- **Job:** holds one end of a tile cutter's two guide rails above its steel deck. Two identical brackets face each other.
- **Datum:** the point on the deck, on the centreline, where the deck's flat ends. "Inward" is towards the other bracket.
- **Rails:** 20 mm g6 hardened shafts, 26 mm to each side of the centreline, 63 mm above the deck, ending 5 mm inward. The brackets must keep them from sliding out endways.
- **Deck:** an 11 mm hole for one M10 bolt, 17 mm inward. Washers and bolt head go in from the inward side.
- **Room:** another part stands on the deck from 39 mm inward.
- **Carriage:** at one end, it ends its stroke against this part, round the rails. Its front has recesses there, 27 mm across and 1 mm deep. At the other end, a foot 82 mm wide that it carries meets the edges of that bracket's side walls first, about 35 mm above the deck.
- **Load:** up to 865 N upwards from the rails, out of the 900 N with which the carriage lifts them.
- **Environment:** wet grit.
- **Quantity:** 40,000 a year.

Two rails have to stay parallel, so both sockets belong in one piece and are cut in one set-up. At 40,000 a year that means a die casting in A380, with only the sockets and the washer's seat machined.

The sockets are blind, 20.03 mm across and 20 mm deep. Their floors lie 5 mm inward, so two facing brackets trap the rails without a screw. Round each socket a boss stands out to 25 mm inward; it is about 24 mm across, so it enters the carriage's recess and takes the stop.

The body is a hollow shell with walls of about 3 mm, open inward, which lets the core pull out and the bolt go in. It is 33 mm deep at the foot, 6 mm clear of the neighbouring part, and 20 mm deep at the top. The floor is milled to 5 mm under the washer. One M10 bolt holds it, almost directly below the rails' bearing length, so the rails' straight pull hardly tips the bracket.

Their bending does. It is worst for the nearer bracket when the carriage lifts with its 900 N a third of the way along. Rails free to turn in the sockets would then tilt there by 0.015 rad, but the play of 0.04 to 0.05 mm over 20 mm allows only about 0.002. So the rails jam and lift the bracket's inward edge, with about 900 N × 958 mm × 4/27 = 128 Nm if the brackets stand firm. This bracket's share of the load, 667 N at the socket's mouth, adds 17 Nm about the bracket's outer edge, and the bolt, 17 mm from that edge, has to hold 145 Nm / 17 mm = 8.5 kN. An 8.8 bolt tightened to 40 Nm clamps with about 20 kN, so it holds the bracket down. The floor must carry the same 8.5 kN from the washer to the walls, and its strength for that is not yet shown: load a machined sample this way before the die is cut.

The part in CadQuery (millimetres):

```python
"""Bracket."""

import math
import cadquery as cq

DRAFT, CORE_DRAFT = 1.5, 3
M10_HOLE = 11
WIDTH = 160
DECK = 32
RAIL_Y = 26
RAIL_Z = 95
RAIL_L = 998
BRACKET_X, BRACKET_R, BRACKET_WALL, BRACKET_FLOOR = 504, 13, 3, 5
BRACKET_TOP, BRACKET_FOOT = 20, 33  # depth at the top and at the foot
BRACKET_SLOPE = [(-BRACKET_TOP, 48), (-BRACKET_FOOT, 2)]
SOCKET_D, SOCKET_FACE, SOCKET_R, SOCKET_Z = 20.03, 25, 12, RAIL_Z - DECK
SOCKET_FLOOR = BRACKET_X - RAIL_L / 2
SCALLOP_X, SCALLOP_R, EYE_D, EYE_Z, BOLT_X, SEAT_X, SEAT_W = -23, 11, 4, 61, 487, (-28, -6), 22
STOCK = 0.4  # left on cast faces that are machined


def drafted_pin(point, radius, length, draft):
    """A round pin along x from the point; it narrows with a positive draft."""
    end = radius - abs(length) * math.tan(math.radians(draft))
    return cq.Solid.makeCone(radius, end, abs(length), cq.Vector(*point), cq.Vector(length, 0, 0))


def bracket_block():
    """The bracket before it is hollowed: its outer wall stands on the origin, and it opens to -x."""
    outline = (
        cq.Sketch()
        .rect(2 * (RAIL_Y + BRACKET_R), 2 * (SOCKET_Z + BRACKET_R))
        .vertices()
        .fillet(BRACKET_R)
        .reset()
    )
    side = (
        cq.Workplane("XZ")
        .polyline([(0, 0), (0, 100), (-BRACKET_TOP, 100), *BRACKET_SLOPE, (-BRACKET_FOOT, 0)])
        .close()
        .extrude(WIDTH, both=True)
    )
    return (
        cq.Workplane("YZ", origin=(-BRACKET_FOOT, 0, 0))
        .placeSketch(outline)
        .extrude(BRACKET_FOOT, taper=1)
        .faces(">X")
        .edges()
        .fillet(1.5)
        .intersect(side)
    )


def bolt_core():
    return cq.Solid.makeCone(
        M10_HOLE / 2 + 0.3, M10_HOLE / 2, BRACKET_FLOOR + 1, cq.Vector(BOLT_X - BRACKET_X, 0, 0)
    )


def bracket_casting():
    half, top = RAIL_Y + BRACKET_R - BRACKET_WALL, SOCKET_Z + BRACKET_R - BRACKET_WALL
    depth = BRACKET_FOOT - BRACKET_WALL
    neck, shoulder = RAIL_Y - SOCKET_R, SOCKET_Z - SOCKET_R
    outline = (
        cq.Sketch()
        .polygon([
            (-half, BRACKET_FLOOR - 1),
            (half, BRACKET_FLOOR - 1),
            (half, shoulder),
            (neck, shoulder),
            (neck, top),
            (-neck, top),
            (-neck, shoulder),
            (-half, shoulder),
            (-half, BRACKET_FLOOR - 1),
        ])
        .vertices(cq.selectors.BoxSelector((-neck - 1, shoulder - 1, -1), (neck + 1, shoulder + 1, 1)))
        .fillet(SOCKET_R)
        .reset()
        .vertices(">Y or >X or <X")
        .fillet(3)
        .reset()
    )
    room = (
        cq.Workplane("YZ", origin=(-BRACKET_FOOT, 0, 0))
        .placeSketch(outline)
        .extrude(depth, taper=DRAFT)
        .faces(">X")
        .edges()
        .fillet(1)
    )

    # pad for the washer, milled level
    pad_h, pad_l = BRACKET_FLOOR + STOCK / 2 - 2, -1 - SEAT_X[0]
    growth = 2 * pad_l * math.tan(math.radians(DRAFT))
    pad = (
        cq.Workplane("YZ", origin=(SEAT_X[0], 0, 2 + pad_h / 2))
        .rect(SEAT_W, pad_h)
        .workplane(offset=pad_l)
        .rect(SEAT_W + growth, pad_h + growth)
        .loft(ruled=True)
    )

    bracket = bracket_block().cut(room).union(pad)
    for s in (1, -1):
        face = (-SOCKET_FACE, s * RAIL_Y, SOCKET_Z)
        bracket = bracket.union(drafted_pin(face, SOCKET_R, SOCKET_FACE - BRACKET_TOP, -DRAFT))
        bracket = bracket.cut(
            drafted_pin(face, SOCKET_D / 2 - 0.3, SOCKET_FACE - SOCKET_FLOOR - STOCK, DRAFT)
        )
    scallop = cq.Workplane("XY", origin=(SCALLOP_X, 0, top - 2)).circle(SCALLOP_R).extrude(10)
    eye = drafted_pin((0, 0, EYE_Z), EYE_D / 2, -BRACKET_WALL, -CORE_DRAFT)
    return bracket.cut(scallop).cut(eye).cut(bolt_core())


sockets = (
    cq.Workplane("YZ", origin=(-SOCKET_FLOOR, 0, 0))
    .pushPoints([(s * RAIL_Y, SOCKET_Z) for s in (1, -1)])
    .circle(SOCKET_D / 2)
    .extrude(-SOCKET_FACE)
)
seat = cq.Workplane("XY", origin=(SEAT_X[1] - BRACKET_FOOT / 2, 0, BRACKET_FLOOR)).box(
    BRACKET_FOOT, SEAT_W + 4, 2, centered=(True, True, False)
)

result = bracket_casting().cut(sockets).cut(seat)
```
